- Connects a travelling bridge to the moving end of its cable chain, and carries the leads across a bellows.
- Origin: the bridge's middle, x along the travel.
- Seat: a pad 8 mm above the bridge plate, with M6 screws at x = -165 and -100, y = 448 and 490.
- Bellows: left of x = -190, from y = 365 to 535, its top level with the bridge plate.
- Chain end link: stands on the part, 136 wide and 50 long, middle at x = -355, y = 665. Two M5 screws, 125.5 apart across the chain, come down through it and stand 10 mm out.
- Six of the leads turn forward between x = -287 and -217 and need tying.
- Load: 40 N of chain, centred up to 500 mm beyond its end; 350 N along x in a buffer stop.
- 40 a year.

A flat plate can do all this, because the seat already lifts it clear of the bellows. I take 8 mm 6061, laser-cut, drilled and tapped. That saves weight on the bridge and gives the chain's M5 screws ten turns of thread.

The shape is an L. The stem, 225 mm wide, crosses the bellows, and the foot carries the end link with 8 mm to spare on both sides. The stem could be narrower for strength. Its width gives the six turning leads a floor.

The chain's weight acts about 750 mm from the screws and twists the stem with 30 N m: 3 x 30,000 / (225 x 8²) = 6 MPa. In a buffer stop, 350 N at 196 mm turns it with 69 N m. With the direct pull, that is up to 500 N on an M6 screw, which friction holds.

Four 9 mm holes take cable ties beside the leads. All corners have 10 mm radii, but the leads cross the straight edges, and the ties bend over the rims of their holes. Left sharp, these would chafe the leads and cut the ties, so the whole outline and the tie holes are rounded to 1 mm on both faces.

CAD program (CadQuery, mm):

```python
"""Outrigger."""

import cadquery as cq

CLEAR = {3: 3.4, 4: 4.5, 5: 5.5, 6: 6.6, 8: 9, 10: 11, 12: 13.5, 16: 17.5}
CHAIN = {"X": (118, 35, 56, 100), "Y": (90, 35, 46, 100), "Z": (50, 30, 42, 75)}
CHAIN_WALL = 1.5
END_LINK = 50
END_CHEEK = 9
X_CHAIN_Y = 665
X_CHAIN_END = -380
Y_CHAIN_X = -252
ARM_T = 8
ARM_IN = -90
ARM_FRONT = 436
ARM_LEFT = -315
ARM_BOLTS = ((-165, 448), (-165, 490), (-100, 448), (-100, 490))
LINK_BOLTS = {axis: CHAIN[axis][0] + END_CHEEK - CHAIN_WALL for axis in CHAIN}
LINK_W = {axis: CHAIN[axis][0] + 2 * END_CHEEK for axis in CHAIN}


def pair(pitch, middle=0):
    return [middle - pitch / 2, middle + pitch / 2]


ARM_BACK = X_CHAIN_Y + LINK_W["X"] / 2 + 8


def make_outrigger():
    """Holds the moving end of the X chain, and carries its cables over the bellows."""
    near, left = 2 * X_CHAIN_Y - ARM_BACK, X_CHAIN_END - 5
    outline = [(ARM_IN, ARM_FRONT), (ARM_IN, ARM_BACK), (left, ARM_BACK), (left, near), (ARM_LEFT, near), (ARM_LEFT, ARM_FRONT)]
    ties = [(x, y) for x in pair(LINK_BOLTS["Y"], Y_CHAIN_X) for y in (ARM_FRONT + 30, near - 70)]
    link = [(X_CHAIN_END + END_LINK / 2, y) for y in pair(LINK_BOLTS["X"], X_CHAIN_Y)]
    return (
        cq.Workplane("XY")
        .polyline(outline)
        .close()
        .extrude(ARM_T)
        .edges("|Z")
        .fillet(10)
        .faces(">Z")
        .workplane(origin=(0, 0, 0))
        .pushPoints(ties)
        .hole(9)  # for cable ties
        .faces("|Z")
        .edges()
        .fillet(1)  # outline and tie holes, to spare leads and ties
        .pushPoints(ARM_BOLTS)
        .hole(CLEAR[6])
        .pushPoints(link)
        .hole(5)
    )


result = make_outrigger()
```
